This is the tip of a laser cladding head: it lets the beam and argon out, brings powder into the beam, and lives right above the melt pool. Quantity is 100 a year.

It screws onto a barrel with a male M50 × 1 thread, and must be adjustable downwards by 10 mm; a ring above locks it. The beam comes down the axis. It is about 7.5 mm wide at the barrel's end and under 4 mm in the last 20 mm of the nozzle.

Powder arrives in three tubes of Ø4, 120° apart and leaning 32° from the axis. Each is carried on by a jet tube of Ø3. Their lines meet on the axis, 87 mm below the barrel's end, where the work is. The jets end 11 mm before that point. Tubes and jets are soldered in.

Cooling water at 3 bar comes and goes through two M5 hose fittings. Reflected laser light heats the tip.

Heat and many fine holes decide the material: brass carries heat to the water better than steel, drills cleanly and takes solder. The body is turned from bar and plated.

The M50 × 1 thread is 18 mm long. Fully up it overlaps the barrel by 16 mm, and 10 mm lower by 6. Below it the beam's way is Ø20, then Ø8 for the last 20 mm, which keeps the argon close round the beam.

The cone tapers from Ø82 to Ø36 and ends about 18 mm above the meeting point. Its wide rim gives the powder tubes a seat at 32°. Each passage is Ø4 for the tube, then Ø3.05 for the jet, and is drilled in a jig so that all three meet on the axis.

The water needs no cast or soldered jacket. Two parallel drillings and a plugged cross drilling, all Ø4.2, lead it round three sides of the beam, with at least 2.9 mm of metal between. Two Ø4 holes in the cone take a pin spanner.

CAD program (build123d, mm):

```python
"""Nozzle, drawn fully up. z runs up the beam's axis, and its zero lies 161 above the barrel's end."""

import math
from build123d import *

LEAD = 0.5  # lead-in chamfer
POWDER_LEAN, POWDER_AT, POWDER_WAYS = 32, (36, -190), (30, 150, 270)  # the jets meet 18 under the cone, where the beam has spread to 3 across
JET_SEAT = 3.05
JET_END = -57
NOZZLE_TOP = -145
NOZZLE_TIP = -230
NOZZLE_CONE = [(82, -194), (36, NOZZLE_TIP + 4)]
NOZZLE_THREAD = 50
BARREL_END = -161
WATER_X, WATER_Z, WATER_SEAT, WATER_CROSS_Y, WATER_PLUG_X = 15, -181, 24, -16, 23
WATER_PORTS = [(-WATER_X, WATER_Z), (WATER_X, WATER_Z)]
CUT = Mode.SUBTRACT
WAY = {"X": Vector(1, 0, 0), "Y": Vector(0, 1, 0), "Z": Vector(0, 0, 1)}
CENTRE = [(0, 0)]


def across(axis, level):
    """The sketch plane across an axis. Its coordinates are (y, z), (x, z) or (x, y)."""
    return {"X": Plane.YZ.offset(level), "Y": Plane.XZ.offset(-level), "Z": Plane.XY.offset(level)}[axis]


def seats(axis, level, spots=CENTRE, way=1):
    """Places on that plane, with z along the axis or against it."""
    plane = across(axis, level)
    return [Plane(plane.from_local_coords(spot), plane.x_dir, WAY[axis] * way).location for spot in spots]


def outline(points, inset=0):
    """A polygon, drawn in by inset; a third number rounds that corner."""
    flat = [Vector(p[:2]) for p in points]
    hand = math.copysign(1, sum(a.cross(b).Z for a, b in zip(flat, flat[1:] + flat[:1])))
    inward = [Vector(0, 0, hand).cross(b - a).normalized() for a, b in zip(flat, flat[1:] + flat[:1])]
    flat = [p + (inward[k - 1] + inward[k]) * (inset / (1 + inward[k - 1].dot(inward[k]))) for k, p in enumerate(flat)]
    with BuildSketch() as sketch:
        Polygon(*flat[:: int(hand)], align=None)
        for corner, point in zip(flat, points):
            if len(point) > 2:
                fillet(sketch.vertices().sort_by_distance(corner)[0], point[2])
    return sketch.sketch


def spun(axis, profile, spots=CENTRE, mode=Mode.ADD, closed=False):
    """Revolves (diameter, level) points about the axis at each spot."""
    points = profile if closed else [(0, profile[0][1]), *(p for p in profile if p[0]), (0, profile[-1][1])]
    with BuildPart() as tool:
        revolve(Plane.XZ * outline([(p[0] / 2, *p[1:]) for p in points]), Axis.Z)
    with Locations(*seats(axis, 0, spots)):
        add(tool.part, mode=mode)


def stairs(start, steps):
    levels = [start, *(end for _, end in steps)]
    return [(d, level) for k, (d, _) in enumerate(steps) for level in levels[k : k + 2]]


def bore(axis, start, steps, spots=CENTRE, lead=LEAD):
    """A stepped bore with a lead-in at its mouth."""
    d, way = steps[0][0], math.copysign(1, steps[0][1] - start)
    mouth = [(d + 2 * lead, start), (d, start + way * lead)] if lead else [(d, start)]
    spun(axis, mouth + stairs(start, steps)[1:], spots, CUT)


def powder_ports():
    return [Rot(0, 0, way) * Pos(POWDER_AT[0], 0, POWDER_AT[1]) * Rot(0, POWDER_LEAN, 0) for way in POWDER_WAYS]


def spanner_holes():
    """Square to the cone, at shares of its length."""
    (top_d, top), (tip_d, tip) = NOZZLE_CONE
    lean = math.degrees(math.atan2((top_d - tip_d) / 2, top - tip))
    return [Pos((top_d + (tip_d - top_d) * share) / 2, 0, top + (tip - top) * share) * Rot(0, 90 + lean, 0) for share in (0.2, 0.75)]


with BuildPart() as piece:
    outside = [(57, NOZZLE_TOP), (58, NOZZLE_TOP - LEAD), (58, -168), (65, -175), (65, -188), (82, -193), *NOZZLE_CONE, (22, NOZZLE_TIP)]
    spun("Z", [*outside, *stairs(NOZZLE_TIP, [(8, NOZZLE_TIP + 20), (20, BARREL_END - 6), (NOZZLE_THREAD - 1, BARREL_END - 2), (NOZZLE_THREAD, NOZZLE_TOP)])], closed=True)  # M50 x 1
    with Locations(*spanner_holes()):
        Cylinder(2, 6, mode=CUT)
    with BuildPart(mode=Mode.PRIVATE) as passage:
        spun("Z", [(4, 6), (4, -6), (JET_SEAT, -6.3), (JET_SEAT, JET_END)])
    with Locations(*powder_ports()):
        add(passage.part, mode=CUT)
    bore("Y", 33, [(11, WATER_SEAT), (5, WATER_SEAT - 6), (4.2, WATER_CROSS_Y - 3)], WATER_PORTS, 0)  # M5; the water runs round three sides of the beam
    bore("X", 33, [(9, WATER_PLUG_X), (5, WATER_PLUG_X - 6.5), (4.2, -WATER_X - 3)], [(WATER_CROSS_Y, WATER_Z)], 0)  # M5, plugged

result = piece.part
```
